Four pinned nylon hinges carry each aileron just under its upper skin. The moving leaf, 20 mm wide and 1 mm thick, would flap like a ruler between pin and spar; give it a support.

The pin is the datum, with distances along the leaf. The leaf's lower face is 0.5 mm above the pin's axis. The spar's front face is 19 mm behind the pin at leaf height; it leans, and is 22.5 mm behind the pin 14 mm further down. The spar is 25 mm high and has a notch 22 mm wide at its top, where the leaf passes through. The wing's own support begins 2.5 mm ahead of the pin. The aileron moves 20° up and 15° down.

Take the full pushrod pull of 190 N on one hinge, along the leaf. Two ailerons need eight pieces, so 800 a year.

A triangular gusset carries the leaf from the spar almost to the pin. Beech glues well and takes the pinch of a thin leaf. The section is planed on a long strip, which is then cut into 36 mm lengths; at 800 a year that is quicker than shaping single pieces.

The top is flat under the leaf and starts 2.5 mm behind the pin. The back leans with the spar and is 14 mm deep. The underside rises from a 4 mm wide foot to a nose 2 mm thick, so it stays clear of the wing's support when the aileron goes down.

The length of 36 mm bridges the 22 mm notch and leaves 7 mm on sound spar each side. On the glue face, 190 N gives 0.4 MPa, and its offset from the middle adds 1.1 MPa. Beech and adhesive take that easily.

CAD program (FreeCAD, mm):

```python
"""Aileron hinge wedge."""

import math
import FreeCAD as App
import Part
from FreeCAD import Vector

BOND = 0.15  # line of adhesive (methacrylate; epoxy on foam) between a shell and what it is bonded to
FIT = 0.05  # between flat faces that are bonded
WING_UPPER = (0.03, (0.085, 0.182), 0.61, 0.68, 0.245)
WING_WALL = 1
JOINT_X = 905
TIP_X = 2885
ROOT_CHORD, TIP_CHORD = 572, 415
COVE = 19
LEAF_THICK = 1
KNUCKLE = 1.5
HINGE_BLOCK, HINGE_BLOCK_NOSE, HINGE_BLOCK_DEPTH = 36, 2.5, (14, 14)  # length; from the pin; fixed and moving


def on_face(aft, z):
    """y, in a frame on a skin, of the upright face that stands aft of the hinge line."""
    sweep = (TIP_CHORD - ROOT_CHORD) / (TIP_X - JOINT_X)
    slope = WING_UPPER[4] * math.hypot(1, sweep)
    inset = WING_WALL + BOND + KNUCKLE
    return aft * math.hypot(1, slope) + (inset - z) * slope


def hinge_section(aft):
    """A gusset on the web (aft -1) or the spar (aft 1) that carries a leaf out to its knuckle; y and z about the pin."""
    top = KNUCKLE - LEAF_THICK - FIT
    low = top - HINGE_BLOCK_DEPTH[aft > 0]
    face = [on_face(aft * (COVE - (aft > 0) - 2 * FIT), z) for z in (top, low)]
    return [(aft * HINGE_BLOCK_NOSE, top), (face[0], top), (face[1], low), (face[1] - aft * 4, low), (aft * HINGE_BLOCK_NOSE, top - 2)]


corners = hinge_section(1)
length = HINGE_BLOCK

points = [Vector(-length / 2, y, z) for y, z in corners]
profile = Part.Face(Part.makePolygon(points + points[:1]))

result = profile.extrude(Vector(length, 0, 0))
Part.show(result)
```
